In each motor pod of a small drone, 200,000 a year, this part holds a brushed motor and the rotor shaft's two 3 x 6 x 2 mm bearings so that an 11-tooth pinion and a 48-tooth gear of module 0.5 stay in mesh below it. With x outward from the shaft and z from the middle of the pod's light, it is clamped between posts at z −6.2 and −7.4 with screws at (±11.3, ±10.8); the motor, 20.1 mm across with a 6.15 mm boss and M1.6 threads at y ±5.5, stands on z −6.2, the gear's hub meets the lower bearing at z −7.4, the rotor's hub, or in the rear pods the spacer below it, ends at z 16.3, and the pod is 25.8 mm wide inside. A light board 14.4 mm wide and 0.8 mm thick stands upright at x 10.4 to 11.2, the rotor pulls up with 1.6 N at up to 25 mN m, and the motor runs warm.

Gear centres must be 0.5 x (11 + 48)/2 = 14.75 mm and stay there beside a warm motor. Putting motor and bearings in one moulding removes any joint between them, and nylon with 30% glass keeps its shape when warm.

The plate fills the 1.2 mm between the posts. From it rises a tube to z 16, which sets the bearings 21.4 mm apart, centre to centre, and leaves the rotor 0.3 mm of end play. Each bearing presses lightly into a seat from its own end, against a shoulder.

The tube is 8.8 mm across at its foot. That leaves 0.3 mm to the motor's can, so no rib fits on that side. Three gussets brace the other sides.

Two small posts form a slot for the light board, so it needs no screws. Two 3.6 mm holes pass air toward the motor.

The model, in build123d:

```python
"""Drive carrier."""

import math
from build123d import *

WALL = 1.2
PIN_DRAFT = 0.6
CLEAR_D = 1.9
POD_SCREWS = [(x, y) for x in (-11.3, 11.3) for y in (-10.8, 10.8)]
MODULE = 0.5
PINION_TEETH = 11
GEAR_TEETH = 48
MOTOR_X = -MODULE * (PINION_TEETH + GEAR_TEETH) / 2
MOTOR_BOSS = (6.15, 1.7)
MOTOR_SCREW_Y = 5.5
CARRIER_Z, TUBE_D, TUBE_TOP = -7.4, 8.8, 16
MOTOR_Z = CARRIER_Z + WALL
BEARING_D = 6
BEARING_W = 2
PRESS = 0.04
LIGHT_BOARD, LIGHT_BOARD_X = (14.4, 9.6, 0.8), 10.4


def slope(degrees):
    return math.tan(math.radians(degrees))


def turns(corners):
    """Each corner with its radius and the directions in which the outline comes and goes."""
    points = [Vector(*c[:2]) for c in corners]
    for c, a, b, d in zip(corners, points[-1:] + points, points, points[1:] + points[:1]):
        yield b, c[2] if len(c) > 2 else 0, (b - a).normalized(), (d - b).normalized()


def inset(corners, by):
    """The same outline, further in."""
    hand = math.copysign(1, sum(a[0] * b[1] - a[1] * b[0] for a, b in zip(corners, corners[1:] + corners[:1])))
    out = []
    for at, r, come, go in turns(corners):
        p = at + Vector(0, 0, hand).cross(come + go) * (by / (1 + come.dot(go)))
        out.append((p.X, p.Y, r and max(r - math.copysign(1, hand * come.cross(go).Z) * by, 0.2)))
    return out


def corner_points(corners):
    """For each corner: the start, middle and end of its arc, or the corner itself."""
    for at, r, come, go in turns(corners):
        half = math.radians(come.get_angle(go)) / 2
        yield [at - come * r * math.tan(half), at + (go - come).normalized() * r * (1 / math.cos(half) - 1), at + go * r * math.tan(half)] if r else [at]


def outline(corners, place):
    """A closed wire through corners (u, v, radius); place(u, v) sets it in space."""
    ends, edges = [[place(p.X, p.Y) for p in points] for points in corner_points(corners)], []
    for this, following in zip(ends, ends[1:] + ends[:1]):
        if len(this) > 1:
            edges.append(Edge.make_three_point_arc(*this))
        edges.append(Edge.make_line(this[-1], following[0]))
    return Wire(edges)


def oblong(w, h, r=0, at=(0, 0)):
    return [(at[0] + i * w / 2, at[1] + j * h / 2, r) for i, j in ((-1, -1), (1, -1), (1, 1), (-1, 1))]


def stack(corners, levels, on=Plane.XY):
    """A ruled loft of one outline through levels (height, inset)."""
    return Solid.make_loft([outline(inset(corners, by), lambda u, v: on.from_local_coords((u, v, z))) for z, by in levels], ruled=True)


def pad(corners, start, end, draft=0.0, on=Plane.XY):
    """An extrusion that narrows from start to end by its draft."""
    return stack(corners, [(start, 0), (end, abs(end - start) * slope(draft))], on)


def rod(at, d, start, end, draft=0.0, on=Plane.XY):
    """A round pin or hole, d across at start, that narrows toward end by its draft."""
    base = Plane(on.from_local_coords((*at[:2], start)), x_dir=on.x_dir, z_dir=on.z_dir * math.copysign(1, end - start))
    length = abs(end - start)
    return Solid.make_cone(d / 2, d / 2 - length * slope(draft), length, base) if draft else Solid.make_cylinder(d / 2, length, base)


def cut(solids):
    add(solids, mode=Mode.SUBTRACT)


ear_x, ear_y = POD_SCREWS[-1]
with BuildPart() as part:
    left = [(-19.5, 7.3, 1), (-ear_x - 2, 7.3), (-ear_x - 2, ear_y + 1.8, 1.5), (ear_x + 2, ear_y + 1.8, 1.8)]
    add(pad(left + [(x, -y, *r) for x, y, *r in left[::-1]], CARRIER_Z, MOTOR_Z))
    add(rod((0, 0), TUBE_D, MOTOR_Z, TUBE_TOP, PIN_DRAFT))
    for angle, reach in ((90, 10), (-90, 10), (0, 8.5)):
        gusset = [(3.6, MOTOR_Z), (reach, MOTOR_Z), (3.6, 7)]
        add(Rot(0, 0, angle) * Solid.make_loft([outline(gusset, lambda x, z: Vector(x, way * (0.5 + (7 - z) * slope(PIN_DRAFT)), z)) for way in (-1, 1)], True))
    for s in (1, -1):
        add(pad(oblong(3, 2.2, at=(LIGHT_BOARD_X + LIGHT_BOARD[2] / 2, s * (LIGHT_BOARD[0] / 2 + 0.1))), MOTOR_Z, MOTOR_Z + 3))
    cut(pad(oblong(LIGHT_BOARD[2] + 0.2, LIGHT_BOARD[0] + 0.2, at=(LIGHT_BOARD_X + LIGHT_BOARD[2] / 2, 0)), MOTOR_Z, 0))
    cut([rod((0, 0), BEARING_D - PRESS, z, z + way * BEARING_W) for z, way in ((CARRIER_Z, 1), (TUBE_TOP, -1))])
    cut([rod((0, 0), BEARING_D - 0.7, z, (CARRIER_Z + TUBE_TOP) / 2, PIN_DRAFT) for z in (CARRIER_Z, TUBE_TOP)])
    with BuildSketch(Plane.XY.offset(CARRIER_Z)):
        with Locations((MOTOR_X, 0)):
            Circle(MOTOR_BOSS[0] / 2 + 0.03)
        with Locations(*POD_SCREWS, (MOTOR_X, MOTOR_SCREW_Y), (MOTOR_X, -MOTOR_SCREW_Y)):
            Circle(CLEAR_D / 2)
        with Locations((4.6, 8), (4.6, -8)):  # air for the motor
            Circle(1.8)
    extrude(amount=WALL, mode=Mode.SUBTRACT)

result = part.part
```
